Carry the windings of a 40 W mains transformer, and stand it on a board. We make 100,000 a year.

Datum: the axis of the core's round centre leg (x), at mid-length. The core is an ETD 29. Its leg is 9.5 mm in diameter, and the space round it is 22.7 mm in diameter and 21.4 mm long. Outside that space the core fills z = -4.75 to 4.75.

Three windings with tape between them build up 4.1 mm radially. The tape is 15 mm wide, and the leads need room beside the windings.

The board lies at z = -14.8. It has eight holes for 1 mm round pins, at x = ±12.7 and y = ±2.5 and ±7.5; mains uses one row and the output the other. Leads are wrapped on the pins above the board, 2.8 mm high, and soldered. The material must be flame-retardant and stand that heat.

Soldering heat next to thin walls calls for glass-filled PBT, here a V0 grade, injection moulded.

The tube has a 10 mm bore for the 9.5 mm leg and is 11.8 mm outside, so its wall is 0.9 mm at the middle. The bore opens by 0.5° a side towards each end for the mould's core pins.

Flanges 21.6 mm in diameter leave 4.9 mm of radial depth for the 4.1 mm build. The tube is 21.2 mm long, 0.2 mm less than the core's space. Between the flanges are 19.2 mm, so the 15 mm tape leaves about 2 mm at each end for leads.

Each flange runs down to a bar 23 mm wide that passes under the core. The bars stand 3.4 mm off the board on 1.2 mm feet, which clears the wrapped leads. Blind holes of 0.99 mm grip 2.6 mm of each pin. The two rows lie 25.4 mm apart, which keeps mains and output well separated at the pins. Between the flanges it does not: the tape reaches only 1 mm past the 13 mm wide windings at each end, so the path round its edge is about 2 mm, and mains calls for at least 5 mm. The output winding must therefore be of triple-insulated wire, with its insulation left on as far as the pins.

CAD program (FreeCAD, mm):

```python
"""Bobbin."""

import math

import FreeCAD as App
import Part
from FreeCAD import Vector

X = Vector(1, 0, 0)
draft = 0.5
slope = math.tan(math.radians(draft))
board_t = 1.6
tail = board_t + 1.1  # length of all leads below the board's face
bobbin_bore, bobbin_d, bobbin_l, flange_d, flange_t = 10, 11.8, 21.2, 21.6, 1
axis_h, standoff, pin_bar_h, pin_bar_w, pin_bar_l = 14.8, 3.4, 3.4, 5, 23
pin_d = 1
pin_l = 8.7
pin_row = 12.7
foot_w = 1.2
pin_hole = pin_d - 0.01  # the pin's knurl, which isn't drawn, holds it
bobbin_pins = [(x, y) for x in (-pin_row, pin_row) for y in (-7.5, -2.5, 2.5, 7.5)]

inside, end = bobbin_l / 2 - flange_t, bobbin_l / 2


def rectangle_yz(x, y, z_min, z_max):
    """Rectangle across the bobbin's axis, from -y to y."""
    return Part.makePolygon([
        Vector(x, -y, z_min), Vector(x, y, z_min), Vector(x, y, z_max),
        Vector(x, -y, z_max), Vector(x, -y, z_min),
    ])


def rectangle_xy(x, y, z):
    """Rectangle centred on the z axis, from -x to x and -y to y."""
    return Part.makePolygon([
        Vector(-x, -y, z), Vector(x, -y, z), Vector(x, y, z),
        Vector(-x, y, z), Vector(-x, -y, z),
    ])


# Flange: round above, straight sides down into the pin bar.
# It starts further in than it ends up; the drafted cut trims it.
start = inside - flange_t
side = 0.8 * flange_d / 2
shoulder = -math.sqrt((flange_d / 2) ** 2 - side ** 2)
bottom = -(axis_h - standoff - 1)
right, left = Vector(start, side, shoulder), Vector(start, -side, shoulder)
arc = Part.Arc(right, Vector(start, 0, flange_d / 2), left).toShape()
sides = Part.makePolygon([left, Vector(start, -side, bottom), Vector(start, side, bottom), right])
flange = Part.Face(Part.Wire([arc] + sides.Edges)).extrude(X * (end - start))

# Pin bar, tapered outwards, with a foot at each end
inset = pin_bar_w * slope
bar_top = -axis_h + standoff + pin_bar_h
pin_bar = Part.makeLoft([
    rectangle_yz(inside, pin_bar_l / 2, -axis_h, bar_top),
    rectangle_yz(inside + pin_bar_w, pin_bar_l / 2 - inset, -axis_h + inset, bar_top - inset),
], True, True)
gap = pin_bar_l - 2 * foot_w
pin_bar = pin_bar.cut(
    Part.makeBox(2 * bobbin_l, gap, 2 * standoff, Vector(-bobbin_l, -gap / 2, -axis_h - standoff))
)
half = flange.fuse(pin_bar).removeSplitter()

# Winding space, wider away from the axis
reach = axis_h + 1
spread = reach * slope
half = half.cut(Part.makeLoft([
    rectangle_xy(inside + spread, flange_d + spread, -reach),
    rectangle_xy(inside, flange_d, 0),
    rectangle_xy(inside + spread, flange_d + spread, reach),
], True, True))

half = half.fuse(Part.makeCylinder(bobbin_d / 2, end, Vector(), X)).removeSplitter()
half = half.cut(
    Part.makeCone(bobbin_bore / 2, bobbin_bore / 2 + end * slope, end, Vector(), X)  # for the ETD 29 leg
)
bobbin = half.fuse(half.mirror(Vector(), X))

bobbin = bobbin.cut([
    Part.makeCylinder(pin_hole / 2, pin_l, Vector(x, y, -axis_h - tail)) for x, y in bobbin_pins
])

result = bobbin
Part.show(result)
```
